A 3.2 kg camera head with a printed plastic base stands on a robot's 3 mm sheet deck, and this piece goes between them. The base has a flat round floor of 144 mm diameter, with four M6 threads on a 120 mm circle, in brass inserts 7 mm across that end flush with its underside; the screws come up through the deck. In the centre a soft foam ring round the cable hole, 60 mm across and 14 mm thick when free, has to be squeezed to about 10 mm. Jolts of 5 g act at a height of some 130 mm. It must not rust or creep outdoors. Yearly need: 100.

The foam ring sets the height, so the spacer is 10 mm thick and stops the squeeze there. It is a plain ring in 6061-T6, because a plastic one would creep under the screws and let them go slack.

The outside is 140 mm, 2 mm inside the edge of the base, so it doesn't show as a ledge that holds water. The bore is 100 mm, which clears the foam by 20 mm all round and puts the screw circle in the middle of a 20 mm wide ring. A 5 g jolt gives 157 N x 130 mm, 20 N m. Over screws 85 mm apart that is 240 N on a pair, a small load for M6. The weak spot is under the inserts. They stand on the ring, so that no plastic is clamped, but round a 6.6 mm hole one of 7 mm bears on a rim only 0.2 mm wide, 4.3 mm2, and 6061-T6 yields there (276 MPa) at 1.2 kN. The usual 6 N m for M6 pulls some 5 kN and would sink the inserts into the holes. Tightening to 1 N m only, 0.8 kN, would spare them, but it stretches the screws by just 3 µm, which is lost as the faces settle, and jolts would then work them loose. So the base's designer is asked for M6 inserts 9 mm across, also flush with the underside; the base's 15 mm bosses leave 3 mm of plastic round them. These bear on 29 mm2, which yields at 8.1 kN, and the screws can have their 6 N m: 5 kN each, against 120 N from the jolt. That torque is for the 9 mm inserts only, which the base doesn't have yet. The ring is cut by laser, and the four 6.6 mm holes are drilled.

The model, in FreeCAD:

```python
"""Head spacer. It lies on z = 0 with its middle at y = 44, as the origin is on the camera's pan axis."""

import FreeCAD as App
import Part
from FreeCAD import Vector

DECK_Z = 198
BASE_Z = DECK_Z + 10
BASE_Y = 44
BASE_R = (72, 77)
FOOT_PCD = 120
SPACER_BORE = 100
HEAD_SCREWS = [(i * FOOT_PCD / 8**0.5, BASE_Y + j * FOOT_PCD / 8**0.5) for i in (1, -1) for j in (1, -1)]
CLEAR = {3: 3.4, 4: 4.5, 5: 5.5, 6: 6.6, 8: 9}  # ISO 273 medium


def pegs(places, d, depth):
    """Holes of one size as a cutter: each runs depth along -z of its place."""
    return Part.makeCompound([Part.makeCylinder(d / 2, depth, place, Vector(0, 0, -1)) for place in places])


spacer = Part.makeCylinder(BASE_R[0] - 2, BASE_Z - DECK_Z, Vector(0, BASE_Y, 0))
spacer = spacer.cut(Part.makeCylinder(SPACER_BORE / 2, BASE_Z - DECK_Z, Vector(0, BASE_Y, 0)))
screws = [Vector(x, y, BASE_Z - DECK_Z) for x, y in HEAD_SCREWS]
spacer = spacer.cut(pegs(screws, CLEAR[6], BASE_Z - DECK_Z))  # the base's inserts stand on the rims of these: 7 across so far, 9 asked for

result = spacer
Part.show(result)
```
